A 26 mm drum impeller needs a housing that draws water in on one side and sends 3,750 L/h out as a flat sheet. Datum is the middle of the outlet, on the drum's axis. At the motor end the housing turns by hand in a 33.4 mm socket, from -79.5 to -62.5 mm. Beyond that, from -59.8 mm, a rubber lip with a 31.6 mm free bore must hold it at any angle yet release it to a firm pull. At +50.5 mm an end cap snaps on with three inward barbs on a 14.7 mm radius. A separate intake panel, 94 mm long, fills the upper front from 2.4 mm above the axis. Seven steering vanes at 12.2 mm pitch have 1.75 mm rear pins, 16.55 mm above the axis. Intake openings stay under 8 mm and nothing may reach past 30 mm from the axis. 20,000 a year, in seawater.

One ABS injection moulding does this, with a long core for the bore and slides for outlet, window and slots. The sleeve is 33.2 mm across, so it turns freely in the socket and stretches the rubber lip by 1.6 mm, which gives the friction. A 34.6 mm bead just outside the socket sits behind the lip and slopes on its outer side, so a firm pull draws it past.

The back wall curls under the drum and rises into a duct 89.1 mm wide inside at the rim. Draft thins its walls from 1.6 mm at the axis to 1.3 mm there. Its corner reaches 25.9 mm from the axis.

Eleven lower intake slots, 6.6 mm wide at 8.6 mm pitch, leave ribs of 2 mm and are all drawn in one direction. A rail below the window supports the panel. Seven 1.9 mm holes in the back wall take the vanes' pins. At the far end a groove 29.3 mm across, 1.5 mm wide, receives the cap's barbs.

CAD program (FreeCAD, mm):

```python
"""Cage right."""

from math import radians, tan
import FreeCAD as App
import Part
from FreeCAD import Vector

DRAFT = 0.5
SLOPE = tan(radians(DRAFT))
SHOULDER = 27
SPIGOT_L = 17
CAGE_R, CAGE_IN, CAGE_AT, SEAM = 16.6, 29.2, 106.5, 157
CAGE_BORE_R, BEAD_R, END_BORE_R = 15.25, 17.3, 13.5
OUTLET_L, OUTLET_TOP, BACK, VOLUTE_R, OUTLET_WALL, TONGUE = 92, 18.4, 18.4, 13, 1.6, -0.5
PANEL_L, PANEL_PLAY, SILL, RAIL_R = 94, 0.5, 2.4, 18
LOW_SLOTS, LOW_PITCH, LOW_W, LOW_TOP, LOW_EDGE = 11, 8.6, 6.5, -4.4, -7.5
TONGUE_R = 14.8
VANES = 7
VANE_PITCH = 12.2
PIVOT_H = 16.55
EYE_D = 1.9
LINK_BACK = BACK - OUTLET_WALL - 0.05
VANE_PLACES = [(k - VANES // 2) * VANE_PITCH for k in range(VANES)]
SNAP_R, SNAP_L, BARB, BARB_W = 15, 4.2, 0.3, 1.5


def turned(outline):
    """A solid of revolution about Z from its (r, z) outline."""
    points = [Vector(r, 0, z) for r, z in outline]
    face = Part.Face(Part.makePolygon(points + points[:1]))
    return face.revolve(Vector(0, 0, 0), Vector(0, 0, 1), 360)


def drafted(x, y, length, width, height, slope):
    """A block along Z, raised from y by height, that narrows by the slope (or widens, if negative)."""
    change = 2 * abs(height) * slope
    sections = []
    for level, l, w in [(y, length, width), (y + height, length - change, width - change)]:
        corners = [(-1, -1), (-1, 1), (1, 1), (1, -1), (-1, -1)]
        sections.append(Part.makePolygon([Vector(x + i * w / 2, level, k * l / 2) for i, k in corners]))
    return Part.makeLoft(sections, True)


def cage_bore():
    start, step, end = CAGE_IN - CAGE_AT, SEAM - CAGE_AT - 1.5, SEAM - CAGE_AT + SNAP_L
    return turned([(0, start), (CAGE_BORE_R, start), (CAGE_BORE_R - (step - start) * SLOPE, step),
                   (END_BORE_R + 0.1, step), (END_BORE_R, end), (0, end)])


def volute(inset):
    """The outlet duct, whose back wall curls under the impeller: its outside, or inset, its inside."""
    radius, back = VOLUTE_R - inset, BACK - inset
    front = TONGUE - 2 - inset
    middle, length, width = (back + front) / 2, OUTLET_L - 2 * inset, back - front
    upper = drafted(middle, 0, length, width, OUTLET_TOP, -SLOPE if inset else SLOPE)
    lower = drafted(middle, 0, length, width, -radius, SLOPE)
    duct = upper.fuse(lower).removeSplitter()
    # The long edge at the bottom of the back wall
    edge = max(duct.Edges, key=lambda e: e.CenterOfMass.x - e.CenterOfMass.y)
    return duct.makeFillet(radius - 0.5, [edge])


def pivot_holes(start, length):
    return [Part.makeCylinder(EYE_D / 2, length, Vector(start, PIVOT_H, z), Vector(1, 0, 0)) for z in VANE_PLACES]


start, bead, seam = CAGE_IN - CAGE_AT, SHOULDER + SPIGOT_L + 0.1 - CAGE_AT, SEAM - CAGE_AT
groove = SNAP_R - BARB - 0.05
cage = turned([(0, start), (CAGE_R - 0.3, start), (CAGE_R, start + 1), (CAGE_R, bead - 0.1), (BEAD_R, bead), (BEAD_R, bead + 0.8),
               (CAGE_R, bead + 2.8), (CAGE_R, seam - 0.3), (groove, seam), (groove, seam + BARB_W), (SNAP_R, seam + BARB_W),
               (SNAP_R - 0.04, seam + SNAP_L - 1.2), (groove - 0.1, seam + SNAP_L), (0, seam + SNAP_L)])
cage = cage.fuse(volute(0)).removeSplitter()

# Rail under the grille
rail = Part.makeBox(RAIL_R - TONGUE_R, 2 * SILL, PANEL_L, Vector(-RAIL_R, -SILL, -PANEL_L / 2))
upright = [e for e in rail.Edges if abs(e.Vertexes[0].Z - e.Vertexes[1].Z) > 1]
rail = rail.makeFillet(0.8, upright)
cage = cage.fuse(rail).removeSplitter()
cage = cage.cut(cage_bore()).removeSplitter()
cage = cage.cut(volute(OUTLET_WALL)).removeSplitter()

# Window for the grille
cage = cage.cut(drafted(TONGUE - 0.1 - RAIL_R / 2, SILL, PANEL_L + PANEL_PLAY, RAIL_R, OUTLET_TOP, -SLOPE))

# Lower row of intake slots
slot = drafted(LOW_EDGE - CAGE_R / 2, -CAGE_R, LOW_W + 0.1, CAGE_R, CAGE_R + LOW_TOP, SLOPE)
slots = [slot.translated(Vector(0, 0, (k - (LOW_SLOTS - 1) / 2) * LOW_PITCH)) for k in range(LOW_SLOTS)]
cage = cage.cut(slots).cut(pivot_holes(LINK_BACK, 2 * OUTLET_WALL))

result = cage.removeSplitter()
Part.show(result)
```
